This is the top cover of an outdoor drone, seen by every customer and taken off for service. Heights are from the top of the frame's plate, places from the rotors' centre, y aft.

The plate's edge has corners at (±68.5, -175), (±96.7, -136), (±145.9, -86.9), (±139, 0), (±145.9, 86.9), (±96.3, 136.4), (±71.9, 223). M3 threads wait in it at (±75, -141), (±123, 0), (±108, 68), (±45, 200). Each takes a cap screw on a nylon washer 7 mm across and 0.5 mm thick. A foam seal 4 mm thick lies 1 to 7 mm inside the edge. The lower cover ends 3 mm below the plate's top.

Inside are a controller, 44 x 94 mm and 37 high, at the centre, and a satellite receiver, 50 mm across and 34 high, at y 92; it must hear through the cover. Propeller discs of 762 mm turn about (±424, ±424). Sun, rain, -20 to +50 °C; 100 a year.

ASA stands sunlight and lets satellite signals through. Injection moulding forms the shell, sealing rib and screw bosses in one piece; a thermoformed skin would need the last two bonded in. At 100 a year the mould weighs on each cover, which is the price of that.

The wall is 2 mm at skirt and crown, and up to about 2.5 mm on the slopes between. The rim runs 1 mm outside the plate's edge and ends 2 mm below its top, 1 mm above the lower cover. In plan the tail corners stay about 20 mm outside the propeller discs. The hump leaves 69 mm at its crown, well over the controller.

A 1.4 mm rib runs over the middle of the foam and squeezes it by 1.3 mm. The eight bosses stand on the plate, so they set that squeeze however hard the screws are tightened. Each has a well at least 8 mm across for washer, head and driver, a 2.5 mm floor and a 3.9 mm hole. The wells catch rain and their holes lie inside the seal, so the washers must close them.

The part in CadQuery (millimetres):

```python
"""Canopy. Heights are from the ground; the top of the frame's plate is at z = 537."""

import cadquery as cq

ARM_Z = 511
PLATE_T = 3
FRAME_GAP = 46
UPPER_Z = ARM_Z + FRAME_GAP / 2
TAIL_EXTRA, TAIL_FLARE, TAIL_BLEND = 48, 1.06, (138, 170)  # for the battery the tail is longer and wider than the nose; where that sets in
GASKET_T = 4
GASKET_SQUEEZE = 1.3
COVER_T = 2
CANOPY_RIM = [(70, 178), (99, 138), (149, 88), (142, 0)]  # the tail is the nose drawn out
CANOPY_Z = UPPER_Z + 1
CANOPY = [  # top of the skirt, shoulders, foot of the hump, its bevel, its brow, its crown
    [(24, 177, 552), (46, 177, 552), (69, 177, 552), (98, 137, 552), (148, 87, 552), (141, 0, 552)],
    [(20, 153, 558), (39, 147, 559), (61, 125, 563), (80, 82, 567), (106, 51, 568), (102, 0, 567)],
    [(16, 132, 568), (33, 120, 571), (50, 76, 578), (64, 30, 585), (69, 16, 589), (68, 0, 589)],
    [(15, 125, 591), (27, 114, 592), (43, 70, 594), (55, 24, 597), (59, 12, 598), (59, 0, 598)],
    [(14, 116, 599), (23, 106, 600), (36, 66, 603), (47, 20, 605), (50, 10, 605), (50, 0, 605)],
    [(11, 78, 608), (20, 72, 608), (29, 48, 608), (34, 16, 608), (35, 7, 608), (35, 0, 608)],
]
CANOPY_SCREWS = [(side * x, y) for x, y in ((75, -141), (123, 0), (108, 68), (45, 152 + TAIL_EXTRA)) for side in (1, -1)]
CANOPY_SEAT_Z = 539.5
CANOPY_WELL_D = 8
CANOPY_HOLE_D = 3.9
SEAL_RIB = (7, 1.4)  # from the rim; width at its tip
UP = cq.Vector(0, 0, 1)


def at_z(points, z):
    return [(x, y, z) for x, y in points]


def whole(quarter):
    """The anticlockwise outline of a quarter that runs from the nose to the side."""
    half = [(x, -y, *z) for x, y, *z in quarter if y] + quarter[::-1]
    return half + [(-x, *rest) for x, *rest in half[::-1]]


def tailed(points):
    """The points with those of the tail drawn out over the battery."""
    shares = [min(max((p[1] - TAIL_BLEND[0]) / (TAIL_BLEND[1] - TAIL_BLEND[0]), 0), 1) for p in points]
    return [(x * TAIL_FLARE ** share, y + TAIL_EXTRA * share, *z) for (x, y, *z), share in zip(points, shares)]


def inset(points, distance):
    """An anticlockwise outline with each side moved inward."""
    moved = []
    for before, corner, after in zip(points[-1:] + points[:-1], points, points[1:] + points[:1]):
        a, b = (UP.cross((cq.Vector(q) - cq.Vector(p)).normalized()) for p, q in ((before, corner), (corner, after)))
        place = cq.Vector(corner) + (a + b) * (distance / (1 + a.dot(b)))
        moved.append((place.x, place.y))
    return moved


def faceted(rings):
    """The faceted body through outlines, given by height."""
    return cq.Solid.makeLoft([cq.Wire.makePolygon(at_z(points, z), close=True) for z, points in sorted(rings.items())], True)


def skin(rings, ruled=False):
    """The sides through the rings, without the many-cornered ends."""
    return [face for face in cq.Solid.makeLoft(rings, ruled).Faces() if len(face.Edges()) <= 4]


CANOPY_OUTLINE = tailed(whole(CANOPY_RIM))


def canopy_body(wall=0):
    """Skirt, shoulders and hump; with a wall, the room inside them."""
    rim = at_z([(x, CANOPY_RIM[0][1]) for x, _, _ in CANOPY[0][:2]] + CANOPY_RIM, CANOPY_Z)
    rings = []
    for quarter, lean in zip([rim] + CANOPY, (1, 1, 0.45, 0.75, 0.7, 0.35, 0)):
        corners = tailed(whole(quarter))
        outline = inset([p[:2] for p in corners], wall * lean)
        rings.append(cq.Wire.makePolygon([(x, y, p[2] - wall) for (x, y), p in zip(outline, corners)], close=True))
    skirt, shoulders, hump = skin(rings[:2], ruled=True), skin(rings[1:4]), skin(rings[3:], ruled=True)
    bottom, top = cq.Face.makeFromWires(rings[0]), cq.Face.makeFromWires(rings[-1])
    return cq.Solid.makeSolid(cq.Shell.makeShell([bottom, *skirt, *shoulders, *hump, top])).fix()


def canopy_wells():
    well = cq.Solid.makeCone(CANOPY_WELL_D / 2, CANOPY_WELL_D / 2 + 0.5, 30)
    return cq.Workplane().newObject([well.moved(cq.Location((x, y, CANOPY_SEAT_Z))) for x, y in CANOPY_SCREWS])


plate_top, (rib_at, rib_w) = UPPER_Z + PLATE_T, SEAL_RIB
tip, rim, mid_wall = plate_top + GASKET_T - GASKET_SQUEEZE, CANOPY_OUTLINE, canopy_body(COVER_T / 2)
canopy = cq.Workplane(obj=canopy_body()).cut(cq.Workplane(obj=canopy_body(COVER_T)))

# the rib that presses on the gasket
outer, inner = (
    cq.Workplane(obj=faceted({tip: inset(rim, rib_at + side * rib_w / 2), tip + 36: inset(rim, rib_at + side * (rib_w / 2 + 0.4))}))
    for side in (-1, 1)
)
canopy = canopy.union(outer.cut(inner).intersect(cq.Workplane(obj=mid_wall)))

boss = cq.Solid.makeCone(CANOPY_WELL_D / 2 + 1.5, CANOPY_WELL_D / 2 + 2, 30)
bosses = [boss.moved(cq.Location((x, y, plate_top))).intersect(mid_wall) for x, y in CANOPY_SCREWS]
canopy = canopy.union(cq.Workplane().newObject(bosses))

holes = (
    cq.Workplane("XY", origin=(0, 0, plate_top))
    .pushPoints(CANOPY_SCREWS)
    .circle(CANOPY_HOLE_D / 2)
    .extrude(CANOPY_SEAT_Z - plate_top)
)
canopy = canopy.cut(canopy_wells()).cut(holes)

result = canopy
```
